Two of a quadcopter's four folding arms swing 120° anticlockwise, seen from above, from open to folded; the product sells 100,000 a year, so 200,000 are needed. Take x from the hinge axis toward the motor, and heights from the arm's underside. The hinge is a 5.2 mm tube between two faces 7.35 mm apart. The nose of a sprung pawl, 3.2 mm high and centred 4.8 up, must drop in to 3.85 mm from the axis, at 210° from the arm's direction when open and at 90° when folded. The motor sits at x = 34, 13.1 up: base 13 mm across, two M1.6 threads on a 9 mm circle, and a 17.6 mm bell that spins from 16.0 up; the clip on its shaft, 3 mm across, turns with it and reaches 0.4 mm below the base. Its three 0.6 mm leads go past the hinge into the body. A foot closes the underside, with 1.4 x 5 tapping screws at (21, 4.3) and (42.7, −4.8); it meets the first one's boss 8.4 mm below the underside, and the second one's level with it. A blade guard needs an opening in the outer end, 6 mm high and 5.1 wide at the bottom. The motor may be pushed with 10 N up, down or toward the open stop.

Leads must run inside and the foot closes the bottom, so the arm is a channel, open below, moulded in ABS. Its walls are 1.5 mm, against 1.0 on the pod. At the hub 10 N gives 290 N mm, and a section modulus of about 32 mm³ keeps that to 9 MPa.

The hub is solid but for the bore, two notches and a way for the leads. That way is 2.2 mm high and lies on the side the arm folds to; the side that meets the open stop stays whole. The notches run out at the top, and the guard's opening runs out at the bottom, so neither needs a slide. The hub is 7.1 mm high, which leaves 0.25 mm of end play.

A collar round the motor ends 0.4 mm under the bell, with eight cooling slots in its rim. The motor's floor is 1.2 mm thick. Webs tie the pod to the channel's walls.

The part in CadQuery (millimetres):

```python
"""Arm A. The hinge axis is x = y = 0; the arm's underside lies at z = 39.4, so take 39.4 off z for the brief's heights."""

import math
import cadquery as cq

WALL = 1.0
STOUT = 1.15
RIB = 1.3
DRAFT = 1.5
PILOT = 1.1
BOSS = 3.2
GRIP = 4.6
LEAD_IN = 0.3
ARM_LENGTH = 34
ARM_ANGLE = 30
FOLD = 120
ARM_HALF, ARM_SEAM, ARM_TOP, ARM_CHAMFER = 4.8, 39.4, 46.5, 0.7
ARM_WALL = 1.5  # the open beam takes the twist of a knock on motor or foot
PIVOT = 5.2
PIVOT_PLAY = 0.2
PIVOT_TOP = ARM_TOP + 0.2
WIRE_WAY, WIRE_WAY_TOP = [(0, 0), (5.8, 0), (5.8, 3.2), (4.2, 3.2), (1.2, 3.8), (0.3, 3.8), (-0.3, 4.4), (-2.8, 2.2)], 41.6
WIRE_SLOT = [(0, 0), (0, 4.5), (1, 5.5), (-3.6, 5.5), (-5.4, 4), (-1.9, -0.2)]
POD = [(13.3, 0), (11.6, 6.2), (6, 11), (-2.5, 12.4), (-8.7, 11.5), (-14.2, 8.7), (-16.3, 5), (-17, 0)]
POD_BOTTOM, POD_TOP, POD_RIM = 30, 47.6, 1.1
COLLAR, COLLAR_TOP, MOTOR_SEAT, COLLAR_SLOTS = 21, 55, 52.5, 8
SOCKET_HALF, SOCKET_TOP, SOCKET_BACK = 2.6, 45.4, 9.2  # takes the forked tongue of a blade guard, whose barbs catch behind the wall
FOOT_SCREWS = [(-13, 4.3, POD_BOTTOM), (8.7, -4.8, ARM_SEAM - STOUT)]
LEAD_HOLE = (-7.6, 0)
BASE_CIRCLE = 9
PAWL = [(5.1, -2.9), (7, -2.9), (8.2, -0.4), (8.2, 0.6), (7, 0.6), (7, 4.6), (8.2, 4.6), (8.2, 8.6), (5.8, 11), (5.1, 8)]
PAWL_Z = 41.9
PAWL_HEIGHT = 4.6
NOSE_TIP, NOSE_WIDTH, NOSE_HEIGHT, NOSE_STEEP, NOSE_GENTLE = 3.85, 0.7, 3.2, 65, 28
NOTCHES = (180 + ARM_ANGLE, 180 + ARM_ANGLE - FOLD)  # open and folded


def lean(height, draft=DRAFT):
    return abs(height) * math.tan(math.radians(draft))


def polar(radius, angle):
    return radius * math.cos(math.radians(angle)), radius * math.sin(math.radians(angle))


def inset(points, depth):
    """An outline moved inward."""
    sense = math.copysign(1, sum(a[0] * b[1] - b[0] * a[1] for a, b in zip(points, points[1:] + points[:1])))
    moved = []
    for before, here, after in zip(points[-1:] + points, points, points[1:] + points[:1]):
        a, b = ((cq.Vector(*q) - cq.Vector(*p)).normalized() for p, q in ((before, here), (here, after)))
        step = sense * depth / (1 + a.dot(b))
        moved.append((here[0] - (a.y + b.y) * step, here[1] + (a.x + b.x) * step))
    return moved


def rect(x0, y0, x1, y1):
    return [(x0, y0), (x1, y0), (x1, y1), (x0, y1)]


def stack(*levels):
    """A solid with flat facets through (outline, height) levels."""
    wires = [cq.Wire.makePolygon([cq.Vector(x, y, z) for x, y in points], close=True) for points, z in levels]
    return cq.Solid.makeLoft(wires, True)


def prism(points, root, tip, draft=DRAFT):
    """An outline at height root, drawn to height tip with draft."""
    return stack((points, root), (inset(points, lean(tip - root, draft)), tip))


def block(x0, y0, x1, y1, root, tip, draft=0.75):
    return prism(rect(x0, y0, x1, y1), root, tip, draft)


def post(x, y, diameter, root, tip, draft=0.75):
    """A boss or core pin that has its diameter at the tip and grows toward the root."""
    foot, way = cq.Vector(x, y, root), cq.Vector(0, 0, math.copysign(1, tip - root))
    if not draft:
        return cq.Solid.makeCylinder(diameter / 2, abs(tip - root), foot, way)
    return cq.Solid.makeCone(diameter / 2 + lean(tip - root, draft), diameter / 2, abs(tip - root), foot, way)


def lead_in(x, y, diameter, face, way):
    """The chamfer at a bore's mouth; way: into the bore."""
    return post(x, y, diameter - 0.2, face - way * 0.1, face + way * (LEAD_IN + 0.1), 45)


def nose(deeper=0.0):
    """The pawl's nose, or its notch: that has the same steep flank, so that the spring presses the open arm against its stop."""
    tip, root = NOSE_TIP - deeper, PAWL[0][0] + 0.2
    steep, gentle = (1 / math.tan(math.radians(angle)) for angle in (NOSE_STEEP, NOSE_GENTLE))
    return [*((r, NOSE_WIDTH / 2 + (r - NOSE_TIP) * steep) for r in (root, tip)), *((r, -NOSE_WIDTH / 2 - (r - tip) * gentle + deeper / 2) for r in (tip, root - 0.2))]


def pod_ring(depth, z):
    points = inset(POD + [(x, -y) for x, y in reversed(POD) if y], depth)
    curve = cq.Edge.makeSpline([cq.Vector(ARM_LENGTH + x, y, z) for x, y in points[len(POD) - 1:] + points[:len(POD) - 1]], periodic=True)
    return cq.Wire.assembleEdges([curve.trim(curve.paramAt(k / 6), curve.paramAt((k + 1) / 6)) for k in range(6)])


def pod(depth, face):
    """Half the pod, from its seam to its top or bottom face, with a blended rim."""
    way = math.copysign(1, face - ARM_SEAM)
    start, knee, rim = ARM_SEAM - way * (1 + depth), face - way * (POD_RIM + 0.6 * depth), POD_RIM - 0.4 * depth
    blend = [pod_ring(depth + lean(knee - ARM_SEAM) + rim - x, knee + way * z) for x, z in (polar(rim, angle) for angle in (0, 45, 90))]
    return cq.Solid.makeLoft([pod_ring(depth - lean(start - ARM_SEAM), start), *blend], True)


def arm_skin(depth):
    """Pod, collar, beam and hub; the hub is not hollow."""
    start, wall = ARM_SEAM - 1.5 - depth, depth * ARM_WALL / WALL
    half, top = ARM_HALF + lean(ARM_SEAM - start), ARM_TOP - wall
    knee, plan = top - ARM_CHAMFER * (1 - depth / 2), rect(ARM_HALF * bool(depth), wall - half, ARM_LENGTH - 10, half - wall)
    upper = inset(plan, lean(knee - start))
    beam = stack((plan, start), (upper, knee), ([(x, y - math.copysign(top - knee, y)) for x, y in upper], top))
    collar = post(ARM_LENGTH, 0, COLLAR - 0.4 - 2 * depth, POD_TOP - 2, MOTOR_SEAT - 1.2 * depth if depth else COLLAR_TOP, DRAFT)
    return [pod(depth, POD_TOP), collar, beam] + ([] if depth else [post(0, 0, 2 * (half - lean(top - start)), start, top, DRAFT)])


def handed(hand, *solids):
    return [solid if hand > 0 else solid.mirror("XZ") for solid in solids]


def arm_openings(hand):
    """The guard socket, and the way past the pivot for the motor's leads."""
    socket = block(ARM_LENGTH + 10.8, -SOCKET_HALF, ARM_LENGTH + 16, SOCKET_HALF, ARM_SEAM - 1, SOCKET_TOP, 3)
    slot = prism(WIRE_SLOT, ARM_SEAM - 1, WIRE_WAY_TOP, 3)
    return [socket, *handed(hand, slot, prism(WIRE_WAY, ARM_SEAM - 1, WIRE_WAY_TOP, 0.6))]


def turned(solid, angle):
    """A solid turned about the z axis."""
    return solid.moved(cq.Location(cq.Vector(0, 0, 0), cq.Vector(0, 0, 1), angle))


def outboard_boss(diameter, root, tip):
    """The outer foot screw's boss, run into the pod's wall."""
    x, y, _ = FOOT_SCREWS[1]
    web = turned(block(0, 0.3 - diameter / 2, 5, diameter / 2 - 0.3, root, tip), math.degrees(math.atan2(y, x)))
    return post(0, 0, diameter, root, tip).fuse(web).clean().moved(cq.Location(cq.Vector(ARM_LENGTH + x, y, 0)))


def group(solids):
    """Several solids on one workplane."""
    return cq.Workplane("XY").newObject(solids)


hand = 1

above_seam = cq.Workplane("XY", origin=(ARM_LENGTH / 2, 0, ARM_SEAM)).box(100, 100, 20, centered=(True, True, False))
arm = group(arm_skin(0)).combine().cut(group(arm_skin(WALL))).intersect(above_seam)
arm = arm.cut(group(arm_openings(hand)))

# pivot bore and detent notches
arm = arm.cut(group([
    post(0, 0, PIVOT + PIVOT_PLAY, ARM_SEAM - 0.1, PIVOT_TOP, 0.6),
    lead_in(0, 0, PIVOT + PIVOT_PLAY + 0.15, ARM_SEAM, 1),
]))
notch = prism(nose(0.1), PAWL_Z + (PAWL_HEIGHT - NOSE_HEIGHT) / 2 - 0.25, ARM_TOP + 0.1, -0.6).mirror("XZ")
arm = arm.cut(group(handed(hand, *(turned(notch, angle) for angle in NOTCHES))))

# the motor's seat, with cooling slots in its rim
arm = arm.cut(group([post(ARM_LENGTH, 0, COLLAR - 2.5, COLLAR_TOP + 1, MOTOR_SEAT, DRAFT)]))
arm = arm.cut(
    cq.Workplane("XY", origin=(ARM_LENGTH, 0, COLLAR_TOP))
    .polarArray(COLLAR / 2 - 0.7, 180 / COLLAR_SLOTS, 360, COLLAR_SLOTS)
    .box(2.4, 1.2, 1)
)
arm = arm.cut(cq.Workplane("XY", origin=(ARM_LENGTH, 0, MOTOR_SEAT)).circle(2.2).extrude(-2))
arm = arm.cut(
    cq.Workplane("XY", origin=(ARM_LENGTH, 0, MOTOR_SEAT))
    .pushPoints([(0, BASE_CIRCLE / 2), (0, -BASE_CIRCLE / 2)])
    .circle(0.9)
    .extrude(-2)
)
arm = arm.cut(cq.Workplane("XY", origin=(ARM_LENGTH + LEAD_HOLE[0], LEAD_HOLE[1], MOTOR_SEAT)).box(2.4, 4, 4))

# bosses for the foot, webs that tie the pod to the beam's walls, and a rib over the guard's tongue
x, y, seat = FOOT_SCREWS[0]
roof = group(arm_skin(WALL / 2)[:2]).combine().val()
web = block(ARM_LENGTH + x - 3.5, ARM_HALF - ARM_WALL + 0.1, ARM_LENGTH + x, ARM_HALF - 0.1, POD_TOP - WALL / 2, ARM_SEAM)
rib = block(ARM_LENGTH + SOCKET_BACK, -RIB / 2, ARM_LENGTH + 13, RIB / 2, MOTOR_SEAT, SOCKET_TOP + 0.1, 0.6)
arm = arm.union(group([solid.intersect(roof) for solid in (web, web.mirror("XZ"), rib, outboard_boss(BOSS - 0.2, MOTOR_SEAT, ARM_SEAM))]))
arm = arm.union(group([post(ARM_LENGTH + x, y, BOSS - 0.2, POD_TOP - WALL / 2, seat + WALL)]))
arm = arm.cut(group([post(ARM_LENGTH + x, y, PILOT, z, z + WALL + GRIP, 0) for x, y, z in FOOT_SCREWS]))

result = arm
```
